- Presses a flared plastic tube, with a sleeve inside it, into the port of an elbow fitting.
- Datum: the port's stop face, 28.4 mm across, which the open end of this part approaches to 0.5 mm when tight. Lengths in mm.
- Port thread: 27 x 1.814, 60°, right hand, ending 16.6 from the datum.
- Sleeve nose under the tube: 21.2 across at 19.7, narrowing at 35° to the axis to 16.1 at 23.3. The tube there is about 1.4 thick; beyond, it is 19.05 across.
- An optional gauge ring needs 14 teeth on the open end, 1.4 square and 1.2 high, on a 31.2 circle.
- Turned by gloved hands and a hook spanner, up to 3 N·m, which gives up to 780 N along the axis.
- Room: 42 across, and up to 32 from the datum.
- Acid fumes and splashes, tube up to 200 °C; no metal or grease.
- Quantity: 100,000 a year.

Acid fumes, a hot tube and the ban on metal point to PFA. An internal thread at 100,000 a year suits injection moulding on an unscrewing core; the ribs and teeth keep the nut from turning with it.

The cavity is 19.6 deep, so the port's end, 16.6 from its stop, never bottoms. A 32° cone then presses the tube. It is slightly flatter than the 35° nose, so it bears hardest over the thick crest. It runs through R2.5 into a 19.4 hole, 0.35 over the tube, and the edges that meet the tube are rounded.

The end wall is 4.7 thick at the cone's wide end: 780 N gives a shear of 780 / (π x 23.3 x 4.7) = 2.3 MPa. The thread is made 0.3 oversize to run freely without grease.

Outside, 24 ribs stand about 1.2 proud for wet gloves. Every third runs the full length for the hook spanner. The rim is 37 across, inside the 42 allowed, and carries the 14 ring teeth.

The part in build123d (millimetres):

```python
"""Union nut. Z = 0 is the open end's face, 0.5 from the port's stop face when tight; +Z points away from the port."""

from math import radians, tan
from build123d import *

LEAST_DRAFT, NUT_DRAFT = tan(radians(0.6)), tan(radians(1.2))
THREAD_D = 27
NUT_D, NUT_L, RIM_L, CROWN = 37, 24, 1.5, 0.4
BARREL_D, BOSS_D, BOSS_H, EDGE_R = 34.4, 21, 1.4, 0.4
RIB_GROUPS, RIB_W, RIB_D, RIB_END_R, SHORT_RIB_L = 8, 2.6, 36.8, 0.3, 16.2
TEETH, TOOTH_CIRCLE_D, TOOTH_W, TOOTH_H, FIRST_TOOTH = 14, 31.2, 1.4, 1.2, 3
NUT_DEPTH, NUT_CORNER_R, COUNTERSINK, HOLE_D, HOLE_R = 19.6, 1.5, 0.2, 19.4, 0.3
PRESS_D, PRESS_SLOPE, PRESS_R = 23.3, tan(radians(32)), 2.5
PRESS_END = NUT_DEPTH + (PRESS_D - HOLE_D) / 2 / PRESS_SLOPE


def half_section(*corners):
    """The half section of a round feature about Z, from (diameter, place) corners."""
    with BuildSketch(Plane.XZ) as section:
        with BuildLine():
            Polyline([(d / 2, z) for d, z in corners], close=True)
        make_face()
    return section.sketch


def rings(part, z):
    """The round edges at place z, from the smallest."""
    return part.edges().filter_by(GeomType.CIRCLE).filter_by_position(Axis.Z, z - 0.1, z + 0.1).sort_by(SortBy.RADIUS)


def rib(length):
    """One grip rib of the nut, on +X."""
    with BuildPart() as grip:
        for z in 0, length:
            with BuildSketch(Plane.XY.offset(z)):
                with Locations((RIB_D / 2 - z * NUT_DRAFT, 0)):
                    RectangleRounded(RIB_W, RIB_W - 2 * z * LEAST_DRAFT, EDGE_R, align=(Align.MAX, Align.CENTER))
        loft(ruled=True)
        fillet(grip.edges().group_by(Axis.Z)[-1], RIB_END_R)
    return grip.part


rear_d = BARREL_D - 2 * (NUT_L - RIM_L) * NUT_DRAFT
rib_step = 360 / RIB_GROUPS / 3
with BuildPart() as nut:
    revolve(half_section(
        (THREAD_D, COUNTERSINK), (THREAD_D + 2 * COUNTERSINK, 0),  # the countersink runs on through the first turn
        (NUT_D, 0), (NUT_D, RIM_L), (BARREL_D, RIM_L), (rear_d, NUT_L),
        (BOSS_D, NUT_L + CROWN), (BOSS_D, NUT_L + BOSS_H), (HOLE_D, NUT_L + BOSS_H),
        (HOLE_D, PRESS_END), (PRESS_D, NUT_DEPTH), (THREAD_D, NUT_DEPTH)), Axis.Z)
    for z, radius in (NUT_L, EDGE_R), (PRESS_END, PRESS_R), (NUT_DEPTH, NUT_CORNER_R), (NUT_L + BOSS_H, EDGE_R):
        fillet(rings(nut, z)[-1], radius)
    fillet([rings(nut, z)[0] for z in (NUT_DEPTH, NUT_L + BOSS_H)], HOLE_R)  # no sharp edge meets the tube
    # A long rib for the hook spanner, then two short ones
    for k, length in enumerate((NUT_L, SHORT_RIB_L, SHORT_RIB_L)):
        with PolarLocations(0, RIB_GROUPS, k * rib_step):
            add(rib(length))
    # Teeth for the optional gauge ring; without it they touch nothing
    with BuildSketch():
        with PolarLocations(TOOTH_CIRCLE_D / 2, TEETH, FIRST_TOOTH):
            RectangleRounded(TOOTH_W, TOOTH_W, EDGE_R)
    extrude(amount=-TOOTH_H)

result = nut.part
```
